- Outer sheet of the lifting hood over a mill's chamber.
- Datum: floor, z = 0; middle of the chamber, x = 0; middle of its depth, y = 0, front negative.
- It continues the chamber's outline: front face at y = -425 up to z = 940, then a slope of 50 degrees to the roof at z = 1160. The opening is 856 wide, from z = 667 at the front to y = 151.5 on the roof.
- It comes down on two rubber buffers, 20 across, tops at z = 670, at x = ±385, y = -407.
- Hinges: M6 screws at x = ±287 and ±323, y = 130. Handle: M6 at x = ±47, z = 684.
- A rubber-framed window, 290 x 175 with corners of 32, sits in the middle of the slope; its frame laps the sheet's edge by 5.
- Stiffening ribs run inside at x = ±413.
- People lift it by hand: 15 kg at most for this sheet.
- 60 a year, no press dies.

Weight and straight lines point to one folded sheet. In 2 mm DC01 it comes to 0.97 x 0.85 m less the window, about 12 kg.

There are three bends, all with the same inside radius of 2: roof to slope, slope to front, and a lip of 28 turned in at the bottom. The lip lies on the buffers at z = 670 and stiffens the free edge. The sides have no flanges, since the ribs hold the shape there.

The sheet is 850 wide and ends at y = 148.5, which leaves 3 all round in the opening.

The window cut-out is 280 x 165 with corners of 27, so the rubber frame laps it by 5. The slope is 287 long, which keeps the cut-out about 60 from either bend, and folding doesn't distort it. Hinge and handle holes are 6.6.

All openings are laser cut in the flat. The sheet is powder coated after the ribs are welded in.

The part in CadQuery (millimetres):

```python
"""Hood skin."""

import math
import cadquery as cq

DEPTH = 850
HEIGHT = 1160
SLOPE = 50
CHAMBER_KNEE = 940
SHEET = 2
HOOD_W, HOOD_LOW, HOOD_GAP, HINGE_Y = 850, 670, 3, 150
HINGE_PITCH = 610
HINGE_SCREWS = (36, 20)  # apart, and from the pin
WINDOW_W = 290
WINDOW_H = 175
WINDOW_R = 32
RIM_LAP = 5
HANDLE_HOLES = 94
HANDLE_Z = 684


def corners(knee, top, low):
    """Side view (y, z) of a shell, from its rear lower corner over the top to the front."""
    return [(DEPTH / 2, low), (DEPTH / 2, top), ((top - knee) / math.tan(math.radians(SLOPE)) - DEPTH / 2, top), (-DEPTH / 2, knee), (-DEPTH / 2, low)]


def on_slope(knee, x, up):
    a = math.radians(SLOPE)
    origin = (x, -DEPTH / 2 + up * math.cos(a), knee + up * math.sin(a))
    return cq.Workplane(cq.Plane(origin=origin, xDir=(1, 0, 0), normal=(0, -math.sin(a), math.cos(a))))


WINDOW_PLACE = on_slope(CHAMBER_KNEE, 0, (HEIGHT - CHAMBER_KNEE) / math.sin(math.radians(SLOPE)) / 2)
HINGE_XS = [i * HINGE_PITCH / 2 + j * HINGE_SCREWS[0] / 2 for i in (-1, 1) for j in (-1, 1)]
HOOD_CORNERS, HOOD_LIP = corners(CHAMBER_KNEE, HEIGHT, HOOD_LOW), 28


def window(inset):
    return (
        cq.Sketch()
        .rect(WINDOW_W - 2 * inset, WINDOW_H - 2 * inset)
        .vertices()
        .fillet(WINDOW_R - inset)
    )


side = cq.Workplane("YZ", origin=(-HOOD_W / 2, 0, 0))
outer = side.polyline(HOOD_CORNERS).close().extrude(HOOD_W).edges("|X").fillet(2 * SHEET)
inner = (
    side.polyline(HOOD_CORNERS).close()
    .offset2D(-SHEET, "intersection")
    .extrude(HOOD_W)
    .edges("|X").fillet(SHEET)
)

# open at the rear, and below behind the lip
rear = (
    cq.Workplane("XY")
    .box(HOOD_W + 2, DEPTH, 2 * HEIGHT, centered=(True, False, False))
    .translate((0, HINGE_Y - HOOD_GAP / 2, 0))
)
below = (
    cq.Workplane("XY")
    .box(HOOD_W + 2, DEPTH, HOOD_LOW + 2 * SHEET, centered=(True, False, False))
    .translate((0, HOOD_LIP - DEPTH / 2, 0))
)
hood = outer.cut(inner).cut(rear).cut(below)

# window
hood = hood.cut(WINDOW_PLACE.placeSketch(window(RIM_LAP)).extrude(-2 * SHEET))

# hinge screws
hood = (
    hood.copyWorkplane(cq.Workplane("XY", origin=(0, 0, HEIGHT)))
    .pushPoints([(x, HINGE_Y - HINGE_SCREWS[1]) for x in HINGE_XS])
    .hole(2 * 3.3, SHEET)
)

# handle screws
hood = (
    hood.copyWorkplane(cq.Workplane("XZ", origin=(0, -DEPTH / 2, HANDLE_Z)))
    .pushPoints([(-HANDLE_HOLES / 2, 0), (HANDLE_HOLES / 2, 0)])
    .hole(2 * 3.3, SHEET)
)

result = hood
```
